- Job: ties the roots of four robot fingers to the palm frame of a hand.
- Datum: x from the wrist edge, y from the hand's middle toward the thumb, in mm.
- Four finger bases lie under it. Each has a tapped M2.5 hole at (81.9, 28.95), (82.6, 9.65), (82.6, −9.65) or (81.9, −28.95), and a 2 mm dowel 5.6 mm further forward. The fingers fan at +3.5°, +1°, −2° and −4°.
- Two frame posts at (83.8, ±19.3) pass M2.5 screws from below. Two 2 mm frame dowels stand at (81.5, ±37.5).
- Room: a board tray ends at x = 76.6 between y = −31.4 and 28.4. Moving fingers leave 10 mm ahead of the finger screws.
- Load: 70 N leaned on a fingertip pulls about 2,050 N on one finger screw and an estimated 1,500 N on one frame screw.
- Dry indoor use; 500 a year.

The screw pulls settle this part. It is a flat plate, 3 mm thick and 80.2 mm wide, milled from 7075-T6 and anodised. Outline and holes are cut in one set-up, so the four finger positions do not depend on re-clamping; the plate is then faced to thickness. The inner corner of the outline at (86, −38.8) has a 1 mm radius, since no end mill can cut it sharp; the step there is 1.7 mm deep and has room for it.

The finger screws are countersunk to 5.6 mm and lie flush with the palm side. That leaves 1.55 mm of straight hole below the head. Even if only this land carried the 2,050 N, its shear would be 2,050 / (π × 2.7 × 1.55) = 156 MPa, which 7075 stands.

The frame screws come from below, so their M2.5 threads are tapped through the full 3 mm.

All six dowel holes are reamed to 2.05 mm. The 0.05 mm lets the plate drop over pins that are fixed in other parts. The rear edge keeps clear of the board tray, and the front edge stops 9.3 mm ahead of the middle finger screws.

CAD program (FreeCAD, mm):

```python
"""Knuckle bar."""

import math
import FreeCAD as App
import Part
from FreeCAD import Vector

NZ = Vector(0, 0, -1)
SINK = {2: 4.5, 2.5: 5.6}  # ISO 10642 heads
RUN = 0.05
PIN_D = 2
BAR_T = 3
BAR_POSTS = [(83.8, 19.3), (83.8, -19.3)]
BAR_DOWELS = [(81.5, 37.5), (81.5, -37.5)]
BASE_SCREW_X = -23.8
BASE_DOWEL_X = -18.2
FINGERS = {"index": (81.9, 28.95, 3.5), "middle": (82.6, 9.65, 1), "ring": (82.6, -9.65, -2), "little": (81.9, -28.95, -4)}  # screw and fan angle


def drill(shape, bores):
    for x, y, d, sink in bores:
        at = Vector(x, y, BAR_T)
        shape = shape.cut(Part.makeCylinder(d / 2, BAR_T, at, NZ))
        if sink:
            shape = shape.cut(Part.makeCone(sink / 2, 0, sink / 2, at, NZ))
    return shape


def outline(corners):
    """A polygon; a third number rounds that corner."""
    points = [Vector(c[0], c[1], 0) for c in corners]
    runs = []
    for i, c in enumerate(corners):
        p = points[i]
        if len(c) == 2:
            runs.append([p])
            continue
        r = c[2]
        u = (points[i - 1] - p).normalize()
        v = (points[(i + 1) % len(points)] - p).normalize()
        half = u.getAngle(v) / 2
        t = r / math.tan(half)
        middle = p + (u + v).normalize() * (r / math.sin(half) - r)
        runs.append([p + u * t, middle, p + v * t])

    edges = []
    for i, run in enumerate(runs):
        if len(run) == 3:
            edges.append(Part.Arc(*run).toShape())
        edges.append(Part.LineSegment(run[-1], runs[(i + 1) % len(runs)][0]).toShape())
    return Part.Face(Part.Wire(edges))


def dowel(x, y, fan):
    reach = BASE_DOWEL_X - BASE_SCREW_X
    a = math.radians(fan)
    return x + reach * math.cos(a), y + reach * math.sin(a)


BAR_BORES = [
    *((x, y, 2.7, SINK[2.5]) for x, y, _ in FINGERS.values()),
    *((*dowel(*f), PIN_D + RUN, 0) for f in FINGERS.values()),
    *((*p, 2.5, 0) for p in BAR_POSTS),
    *((*p, PIN_D + RUN, 0) for p in BAR_DOWELS)]

plan = [(74.8, 39.7), (75.4, 35), (77.3, 32, 3), (78, 0, 200), (78, -33.4, 2), (76.8, -35.4), (80, -40.3, 1), (86, -40.5), (86, -38.8, 1), (90.8, -38.6, 0.5),
        (92, -12, 200), (92, 12, 200), (90, 39.7, 0.5)]
bar = outline(plan).extrude(Vector(0, 0, BAR_T))
bar = drill(bar, BAR_BORES)

result = bar
Part.show(result)
```
